- Piston and rod of a 10 mm air cylinder that drives two levers; 2.3 mm stroke, 180 cycles a minute. Z is measured from the cylinder's rear face, piston fully back.
- Behind it a cap ends at Z 7.5; keep 0.3 mm clear.
- It carries, from the rear: a seal 10 × 6 × 1.6 mm; a ring magnet 9 × 6 × 2 mm, brittle; a collar with a 5.00 mm bore, 2.5 mm long, that must stay put without a fastener; a soft stop ring, 3.3 mm bore and 1 mm thick, its front at Z 17.25.
- The rod passes a U-cup 4 × 7 × 2 mm, whose free lip is 3.65 mm, and a 4 mm hole from Z 22.85 to 24.9.
- At Z 28.3 a 1.5 mm cross pin, 5.8 mm long and kept in by slot walls 6.6 mm apart, drives two lever forks, one on each side, starting 1.2 mm off the axis. A wall stands at Z 32.4, cut back to 32.65 over the middle 5.5 mm, where the rod and forks come.
- Thrust: 55 N forward, 46 N back. Greased, filtered air. 5,000 a year.

Seal, magnet and rod must share one axis, so head and rod are one piece of stainless 303, with all diameters turned in one chucking and the rod ground to 3.94 mm.

The 9.9 mm head holds the seal in a groove 1.8 mm wide. Ahead of it a 5.85 mm seat, 2.15 mm long, takes the 2 mm magnet. The collar presses on to a 5.03 mm land and stops on the end of that seat, so it never squeezes the magnet.

The stop ring snaps into a groove 3.3 mm across, which also gives the grinding wheel its run-out. The weakest section, 3.8 mm² beside the cross hole, sees 12 MPa from 46 N.

The nose is 3.5 mm across, less than the seal's lip, and a 15 degree cone leads up to the rod. Flats and cross hole therefore pass the seal without cutting it. The flats leave a 2.2 mm tongue between the forks, with a 1.51 mm hole for a slip-fit pin.

CAD program (CadQuery, mm):

```python
"""Piston. Z = 0 is its own rear face, 7.8 ahead of the cylinder's."""

from math import asin, degrees, radians, tan
import cadquery as cq

MOUTH = 0.15  # chamfer at the cross hole
LEAD_IN = 0.3
RING_AT = 1
BORE = 10
PIN_Y = 7.6
PIN_Z = 29.4
FINGER_STROKE = 2
OUTER_ARM = 7  # shorter than the inner arm, to make up for friction
OVERTRAVEL = 0.3  # left behind the piston when the closed fingers meet
PISTON_D, LAND, PISTON_GROOVE_D, PISTON_GROOVE_W, EDGE = 9.9, 1, 6, 1.8, 0.2
MAGNET_T = 2
MAGNET_SEAT_D = 5.85
MAGNET_PLAY = 0.15
COLLAR_BORE = 5
COLLAR_T = 2.5
PRESS = 0.03
BUMPER_BORE = 3.3
BUMPER_GROOVE_W = 1.2
ROD_D, ROD_TIP = 3.94, 1.7
NOSE_D, NOSE_L, NOSE_ANGLE = 3.5, 4.1, 15  # flats and cross hole pass inside the lip of the rod seal
TONGUE_T, TONGUE_L = 2.2, 3.9
ROLLER_HOLE = 1.51
CAP_T = 4.2
CAP_BOSS_H = 1.3
RING_T = 1
CAP_Z = RING_AT + RING_T  # the air holds cap and ring against the rear wall of the groove
PISTON_Z = CAP_Z + CAP_T + CAP_BOSS_H + OVERTRAVEL
SWING = degrees(asin(FINGER_STROKE / 2 / OUTER_ARM))  # inward, with the fingers closed
ROLLER_Z = PIN_Z - PIN_Y * tan(radians(SWING))
PISTON_HEAD = 2 * LAND + PISTON_GROOVE_W
PISTON_L = ROLLER_Z + ROD_TIP - PISTON_Z
COLLAR_AT = PISTON_HEAD + MAGNET_T + MAGNET_PLAY  # the collar stops on its shoulder and spares the brittle magnet
BUMPER_AT = COLLAR_AT + COLLAR_T
NOSE_CONE = (ROD_D - NOSE_D) / 2 / tan(radians(NOSE_ANGLE))

PISTON_OUTLINE = [
    (NOSE_D / 2 - LEAD_IN, PISTON_L), (NOSE_D / 2, PISTON_L - 2 * LEAD_IN), (NOSE_D / 2, PISTON_L - NOSE_L),
    (ROD_D / 2, PISTON_L - NOSE_L - NOSE_CONE), (ROD_D / 2, BUMPER_AT),
    ((COLLAR_BORE + PRESS - EDGE) / 2, BUMPER_AT), ((COLLAR_BORE + PRESS) / 2, BUMPER_AT - LEAD_IN),
    ((COLLAR_BORE + PRESS) / 2, COLLAR_AT), (MAGNET_SEAT_D / 2, COLLAR_AT), (MAGNET_SEAT_D / 2, PISTON_HEAD),
    (PISTON_D / 2 - LEAD_IN, PISTON_HEAD), (PISTON_D / 2, PISTON_HEAD - LEAD_IN)]

piston = (
    cq.Workplane("XZ")
    .polyline([(0, 0), (PISTON_D / 2 - EDGE, 0), (PISTON_D / 2, EDGE), *PISTON_OUTLINE[::-1], (0, PISTON_L)])
    .close()
    .revolve(360, (0, 0, 0), (0, 1, 0))
)
piston = piston.cut(
    cq.Workplane(origin=(0, 0, LAND)).circle(BORE / 2).circle(PISTON_GROOVE_D / 2).extrude(PISTON_GROOVE_W)
)
# The bumper's groove is also the run-out of the grinding wheel
piston = piston.cut(
    cq.Workplane(origin=(0, 0, BUMPER_AT)).circle(BORE / 2).circle(BUMPER_BORE / 2).extrude(BUMPER_GROOVE_W)
)

# Two flats leave a tongue, which carries the rod pin
for side in (1, -1):
    piston = piston.cut(
        cq.Workplane(origin=(side * (TONGUE_T + ROD_D) / 2, 0, PISTON_L - TONGUE_L))
        .box(ROD_D, ROD_D, TONGUE_L, centered=(True, True, False))
    )
    flat = cq.Plane(origin=(side * TONGUE_T / 2, 0, PISTON_L - ROD_TIP), normal=(side, 0, 0))
    piston = piston.copyWorkplane(cq.Workplane(flat)).cskHole(
        ROLLER_HOLE, ROLLER_HOLE + 2 * MOUTH, 90, depth=TONGUE_T / 2
    )

result = piston
```
